The control outrigger of a vacuum lifter bolts to the front of its main beam, at two places. Design the piece that gives each joint its threads.

The beam is a 60 × 60 × 4 mm steel tube with 6 mm outer corner radii. It doubles as a vacuum reservoir, so its wall must not be pierced. Datum: the beam's axis.

The outrigger's flange is 105 × 64 × 8 mm, with two clearance holes for M10 × 20 screws, 72 mm apart and 5 mm above the axis. The two joints are centred 214 mm apart.

With a person pushing down near the handle's corner, the nearer joint may see about 620 Nm, which pulls the flange's top away from the beam. The lifter works indoors, and 400 of these are needed a year.

The wall must stay whole, so the threads need their own metal in front of it. I use a 15 mm S235 plate, 100 × 48 mm, laser-cut, tapped and welded to the beam's face.

- **Thickness:** an M10 × 20 screw passes 8 mm of flange and enters 12 mm, which leaves 3 mm before the beam.
- **Height:** the tube's face is flat over 60 - 2 × 6 = 48 mm, so the pad covers exactly that and can be welded along its edges.
- **Holes:** 72 mm apart and 5 mm above the pad's middle, as the flange asks. That puts them 29 mm above the lower edge, on which the joint pivots. Each screw then pulls 620,000 / 29 / 2 = 10.7 kN, or about 185 MPa on an M10's 58 mm².

The corners are rounded to 4 mm.

The part in build123d (millimetres):

```python
"""Arm pad, drawn flat: its back, which lies on the beam's face, is at z = 0, 30 mm in front of the beam's axis.

y points up, and y = 0 is level with that axis. BEAM_Z and FLANGE_BOLT_Z are heights from the floor.
"""

from build123d import *

BEAM_Z = 213
ARM_PAD_W, ARM_PAD_H, ARM_PAD_T = 100, 48, 15  # tapped pads behind the arms' flanges leave the reservoir's walls whole
FLANGE_BOLT_M = 10
FLANGE_BOLT_X = 36
FLANGE_BOLT_Z = 218
ARM_PAD_HOLES = [(i * FLANGE_BOLT_X, FLANGE_BOLT_Z - BEAM_Z) for i in (-1, 1)]

with BuildPart() as pad:
    with BuildSketch():
        RectangleRounded(ARM_PAD_W, ARM_PAD_H, 4)
    extrude(amount=ARM_PAD_T)
    with Locations(*ARM_PAD_HOLES):
        Hole(FLANGE_BOLT_M / 2)

result = pad.part
```
